Oil for three pedestals is shared out at one point on the floor, in the middle of the machine.

- Two separate circuits: pressure at 103 bar, and return.
- Datum: the top of a round foot plate, 340 mm across, to which the part is welded. The pressure pipes lie 200 mm above it and the return pipes 120 mm.
- Each circuit has three steel pipes, 42 mm outside and 4 mm thick, leaving level at 120° to each other. They are welded on.
- Each circuit also has a hose coupling with an M36 × 2 stud 18 mm long, midway between two of the pipes.
- Flow: 450 l/min in all, 150 l/min to each pipe.
- Twelve a year.

Three pipes at 120° and a feed midway between two of them all point at faces of a hexagon. Hexagon bar isn't rolled this large, so I saw a 265 mm length of 240 mm round bar, mill six flats on it, 200 mm across, and drill it in a jig. The hexagon measures 231 mm across its corners, which the round bar covers. Every hole then starts square on a flat face, and no casting is needed. S355 welds well to pipes and foot.

Each pipe sits in a socket 20 mm deep, which locates it for welding. Behind it a 25 mm bore runs to the middle, where it meets the 30 mm feed bore. At 450 l/min the feed runs at 10.6 m/s, a dynamic pressure of about 0.5 bar, which is small against 103.

The circuits are 80 mm apart, so at least 37 mm of steel lies between the sockets. The feed threads are 22 mm deep for the 18 mm studs.

The model, in FreeCAD:

```python
"""Middle block. Heights are written from under the 15 mm foot plate; the finished solid has z = 0 on top of that plate, and its feeds face -Y."""

import FreeCAD as App
import Part
from FreeCAD import Vector
from math import cos, radians, sin, tan

X = Vector(1, 0, 0)
Z = Vector(0, 0, 1)
DRILL_POINT = 118


def polar(r, angle, z=0):
    return Vector(r * cos(radians(angle)), r * sin(radians(angle)), z)


def drilled(at, along, d, depth):
    """A drilled hole with its drill point below the full depth."""
    bore = Part.makeCylinder(d / 2, depth, at, along)
    point = Part.makeCone(d / 2, 0, d / 2 / tan(radians(DRILL_POINT / 2)), at + along * depth, along)
    return bore.fuse(point)


def tapped(at, along, size, thread, pitch):
    """A tapped hole; a blind one is drilled three pitches deeper than its thread."""
    core = drilled(at, along, size - pitch, thread + 3 * pitch)
    return core.fuse(Part.makeCylinder(size / 2, thread, at, along))


PEDESTAL_ANGLES = (180, 300, 60)
MAIN_D = 42
MAIN_SOCKET = 20
MAIN_HEIGHTS = (215, 135)
HUB_FLATS = 200
HUB_HEIGHT = 280
HUB_FOOT_T = 15

# Hexagonal stock with flats on +X and -X
corners = [polar(HUB_FLATS / 2 / cos(radians(30)), 30 + 60 * i, HUB_FOOT_T) for i in range(6)]
profile = Part.Face(Part.makePolygon(corners + corners[:1]))
hub = profile.extrude(Z * (HUB_HEIGHT - HUB_FOOT_T))

for z in MAIN_HEIGHTS:
    # Feed
    at = Vector(HUB_FLATS / 2, 0, z)
    hub = hub.cut(drilled(at, -X, 30, HUB_FLATS / 2 + 18))
    hub = hub.cut(tapped(at, -X, 36, 22, 2))

    # Sockets and the bores that join them to the feed
    for a in PEDESTAL_ANGLES:
        at = polar(HUB_FLATS / 2, a, z)
        hub = hub.cut(drilled(at, polar(-1, a), MAIN_D + 0.5, MAIN_SOCKET))
        hub = hub.cut(drilled(at, polar(-1, a), 25, HUB_FLATS / 2 - 4))

# Top of the foot plate to z = 0, feeds to -Y
result = hub.translated(Vector(0, 0, -HUB_FOOT_T)).rotated(Vector(0, 0, 0), Z, -90)
Part.show(result)
```
